On each arm of a drone, two covers enclose the motor controllers, one from each side. Design one cover. x runs outward along the arm's tube from the rotor axis, y sideways and z up from the tube's axis.
- Tube: 50 mm across; the cover closes on it at x −247.
- Motor feet, 84 mm across, stand through top and bottom at x 0, from z ±50 to ±58.
- Motor brackets inside: x −95 to 41, y to 37.5, z to ±50.
- Controller: x −77 to 23, z ±27, y to 57. It is potted, so spray may reach it, and it needs cooling air.
- M4 spacers end at y 60.5, at (x −87, z −16) and (x 33, z 16). The opposite side has the same, turned half round the tube.
- At x 53 a nose cap, 110 wide and 104 high, is held by 2.9 mm tapping screws at y 34, z ±17.
- Spray and rotor wash; 400 a year.

The fixings repeat when the pod is turned half round its tube, so one shape can close both sides. At 400 a year that pays for a mould. Glass-filled nylon, PA6-GF30, is stiff enough for a 2 mm skin in the rotor wash.

The half shell swells from the neck to a flat cheek at y 62.5. Its inner face meets the spacers and passes 3.5 mm outside the controller. Top and bottom lean by 2° so that it leaves the mould. The cheek has 36 slots of 12 × 3 mm and 20 windows of 8 × 11 mm for air.

The seats are 50.6 mm for the tube and 85 mm for the motor feet. At the neck, one lug has a 3.2 mm hole and the other a 2.3 mm hole, so two equal halves screw to each other. The two nose bosses are slotted beside their screw holes to keep the walls even.

The model, in build123d:

```python
"""Pod shell."""

import math
from collections import namedtuple
from functools import cache
from build123d import *

X, Y, Z = Vector(1, 0, 0), Vector(0, 1, 0), Vector(0, 0, 1)
SIDES = (-1, 1)
BASE = (Align.CENTER, Align.CENTER, Align.MIN)
PITCH = {3: 0.5, 4: 0.7, 5: 0.8, 6: 1, 8: 1.25, 10: 1.5, 12: 1.75}
CLEAR = {3: 3.4, 4: 4.5, 5: 5.5, 6: 6.6, 8: 8.2, 10: 10.5}
POD_ROWS = [(-247, 29, 29, 2), (-227, 29, 29, 2), (-207, 33, 33, 2.2), (-182, 42, 41, 2.6), (-157, 50, 48, 3), (-132, 56, 53, 3.4),
            (-102, 60, 56, 3.8), (-72, 62, 56, 4), (15, 62, 56, 4), (35, 61, 56, 4), (53, 55, 52, 3.6)]
PANEL_FACE = (62.5, [(-126, 22), (-112, 33), (26, 33), (38, 22)])  # the flat cheek that carries the vents: its place and upper outline
PANEL_ROOT = (48, [(-145, 28), (-110, 42), (30, 44), (48, 30)])
POD_WALL = 2
POD_NECK = POD_ROWS[0][0]
POD_SEAM = POD_ROWS[-1][0]
DRAFT, NOSE_BOSS = 2, (10, 6.4)
NECK_LUG, NOSE_SCREWS = (-237, 33.5, 8), [(y * 34, z * 17) for y in SIDES for z in SIDES]
VENT_COLUMNS, VENT_SIZE, VENT_PITCH = (-116, -100, 2, 19), (12, 3), 6
GRILLE_X, GRILLE_Z, GRILLE_SIZE, GRILLE_PITCH = -46, 18, (8, 11), (10, 13)
NECK_BORE = 50.6
BULKHEAD_X = (-87, 33)
BULKHEAD_W = 64
ESC_Y = BULKHEAD_W / 2
ESC_SCREW_Z = 16
POD_SCREWS = [(x, side * ESC_SCREW_Z) for x, side in zip(BULKHEAD_X, SIDES)]
FOOT_D = 84
Bore = namedtuple("Bore", "at along d depth kind fine", defaults=("plain", None))  # kind: plain, reamed, blind reamed, tapped (through) or blind (tapped); fine: its pitch


def on(at, up=Z):
    """A place whose z points along up."""
    return Plane(Vector(at), z_dir=Vector(up)).location


def rod(at, along, d, length, mode=Mode.ADD):
    with Locations(on(at, along)):
        Cylinder(d / 2, length, align=BASE, mode=mode)


def block(x, y, z, mode=Mode.ADD):
    with Locations((sum(x) / 2, sum(y) / 2, sum(z) / 2)):
        Box(abs(x[1] - x[0]), abs(y[1] - y[0]), abs(z[1] - z[0]), mode=mode)


def drill(bores):
    """Cuts the bores. A blind thread runs on for three pitches at its core size, and a dowel's hole for 2 mm."""
    for bore in bores:
        rod(bore.at, bore.along, bore.d, bore.depth, Mode.SUBTRACT)
        if bore.kind == "blind":
            rod(bore.at, bore.along, bore.d - PITCH[bore.d], bore.depth + 3 * PITCH[bore.d], Mode.SUBTRACT)
        elif bore.kind == "blind reamed":
            rod(bore.at, bore.along, bore.d, bore.depth + 1, Mode.SUBTRACT)
            rod(bore.at, bore.along, round(bore.d - 0.3, 1), bore.depth + 2, Mode.SUBTRACT)


def outline(points, plane=Plane.XY, radius=0):
    with BuildSketch(plane) as sketch:
        Polygon(*points, align=None)
        if radius:
            fillet(sketch.vertices(), radius)
    return sketch.sketch


def half_oval(x, half_width, half_height, fullness, start=0):
    """Half a section across x, from y = start, between an ellipse (fullness 2) and a square. Top and bottom lean in by the draft."""
    lean, points = math.tan(math.radians(DRAFT)), []
    for turn in (math.pi * k / 16 for k in range(17)):
        reach = (abs(math.cos(turn)) ** fullness + math.sin(turn) ** fullness) ** (-1 / fullness)
        y = (half_width - start) * reach * math.sin(turn)
        points.append(Vector(x, start + y, (half_height - lean * y) * reach * math.cos(turn)))
    return Edge.make_spline(points, [Vector(0, side, -lean) * points[1].Y - Y * side * start for side in (1, -1)], parameters=list(range(17)), scale=False)


def half_ovals(rows, start):
    return [Face(Wire([edge, Edge.make_line(edge @ 1, edge @ 0)])) for edge in (half_oval(*row, start) for row in rows)]


def even(rows, count):
    """Rows at even steps along x, on smooth curves that never overshoot the given ones."""
    rates = [[(v - u) / (b[0] - a[0]) for u, v in zip(a, b)] for a, b in zip(rows, rows[1:])]
    slopes = [rates[0], *([2 * p * q / (p + q) if p * q > 0 else 0 for p, q in zip(a, b)] for a, b in zip(rates, rates[1:])), rates[-1]]
    out = []
    for x in (rows[0][0] + (rows[-1][0] - rows[0][0]) * i / (count - 1) for i in range(count)):
        k = max(i for i in range(len(rows) - 1) if rows[i][0] <= x)
        h = rows[k + 1][0] - rows[k][0]
        t = (x - rows[k][0]) / h
        out.append([(1 - t) ** 2 * ((1 + 2 * t) * a + t * h * p) + t * t * ((3 - 2 * t) * b + (t - 1) * h * q) for a, b, p, q in zip(rows[k], rows[k + 1], slopes[k], slopes[k + 1])])
    return out


def inside(rows, wall):
    """The rows of the room inside a lofted wall."""
    near = [(rows[max(k - 1, 0)], rows[min(k + 1, len(rows) - 1)]) for k in range(len(rows))]
    return [(r[0], *(r[i] - wall * math.hypot(1, (b[i] - a[i]) / (b[0] - a[0])) for i in (1, 2)), r[3]) for r, (a, b) in zip(rows, near)]


def pod_panel(inset):
    return [outline([(x + math.copysign(inset / 2, -x), side * (z - inset / 2)) for side in SIDES for x, z in corners[::side]], Plane.XZ.offset(inset - y))
            for y, corners in (PANEL_ROOT, PANEL_FACE)]


@cache
def pod_room(wall):
    """What lies so far inside a shell's skin. It narrows onto the tube at the neck, and is open at the nose."""
    rows = inside(even(POD_ROWS, 16), wall)
    neck = (POD_NECK + wall, *(v - 1.5 * wall for v in rows[0][1:3]), 2)
    with BuildPart() as part:
        loft(half_ovals([neck, *rows[1:-1], (POD_SEAM + 0.1, *rows[-1][1:])], -2))
        loft(pod_panel(wall))
    return part.part


POD_SEATS = [Bore((POD_NECK - 50, 0, 0), X, NECK_BORE, 70), Bore((0, 0, -100), Z, FOOT_D + 1, 200)]


def boss_cores():
    """The screw hole in each nose boss, and the slot that keeps its walls even."""
    cores = []
    for y, z in NOSE_SCREWS[2:]:
        with BuildPart() as part:
            rod((POD_SEAM, y, z), -X, 2.3, NOSE_BOSS[0] - 1.5)
        cores.append(part.part)
        with BuildPart() as part:
            loft([outline([(y + 3.2, z - half), (y + 19, z - half), (y + 19, z + half), (y + 3.2, z + half)], Plane.YZ.offset(x))
                  for x, half in ((POD_SEAM, 1.2), (POD_SEAM - NOSE_BOSS[0] + 2, 1))])
        cores.append(part.part)
    return cores


@cache
def make_pod_shell():
    """One side of a pod, moulded; turned over, it is the other."""
    lug_x, lug_z, lug_l = NECK_LUG
    with BuildPart() as part:
        loft(half_ovals(even(POD_ROWS, 16), -1))
        loft(pod_panel(0))
        for side in SIDES:
            with BuildSketch(Plane.XZ):
                with Locations((lug_x, side * lug_z)):
                    Circle(3.8)
                with Locations((lug_x, side * (lug_z - 5))):
                    Rectangle(2.6, 7)
            extrude(amount=-lug_l, taper=DRAFT)
        add(pod_room(POD_WALL), mode=Mode.SUBTRACT)
        for y, z in NOSE_SCREWS[2:]:
            with BuildPart(mode=Mode.PRIVATE) as boss:
                loft([outline([(POD_SEAM - length, z - half), (POD_SEAM, z - half), (POD_SEAM, z + half), (POD_SEAM - length, z + half)], Plane.XZ.offset(-level))
                      for level, length, half in ((y - 3.2, NOSE_BOSS[0], NOSE_BOSS[1] / 2), (60, NOSE_BOSS[0] + 0.5, NOSE_BOSS[1] / 2 + 0.4))])
                add(pod_room(POD_WALL / 2), mode=Mode.INTERSECT)
            add(boss.part)
        block((POD_NECK - 1, POD_SEAM + 1), (-70, 0), (-70, 70), Mode.SUBTRACT)
        extrude(outline([(POD_NECK - 1, 0), (POD_NECK, 0), (POD_NECK + 0.7, 40), (POD_NECK - 1, 40)]), 40, both=True, mode=Mode.SUBTRACT)
        drill(POD_SEATS + [Bore((lug_x, 0, side * lug_z), Y, d, lug_l) for side, d in ((1, 3.2), (-1, 2.3))])
        drill([Bore((x, ESC_Y, z), Y, CLEAR[4], 40) for x, z in POD_SCREWS])
        add(boss_cores(), mode=Mode.SUBTRACT)
        with BuildSketch(Plane.XZ.offset(-56)):
            with Locations(*((x, 0) for x in VENT_COLUMNS)):
                with GridLocations(0, VENT_PITCH, 1, 9):
                    Rectangle(*VENT_SIZE)
            with Locations(*((GRILLE_X, side * GRILLE_Z) for side in SIDES)):
                with GridLocations(*GRILLE_PITCH, 5, 2):
                    Rectangle(*GRILLE_SIZE)
        extrude(amount=-10, mode=Mode.SUBTRACT)
    return part.part


result = make_pod_shell()
```
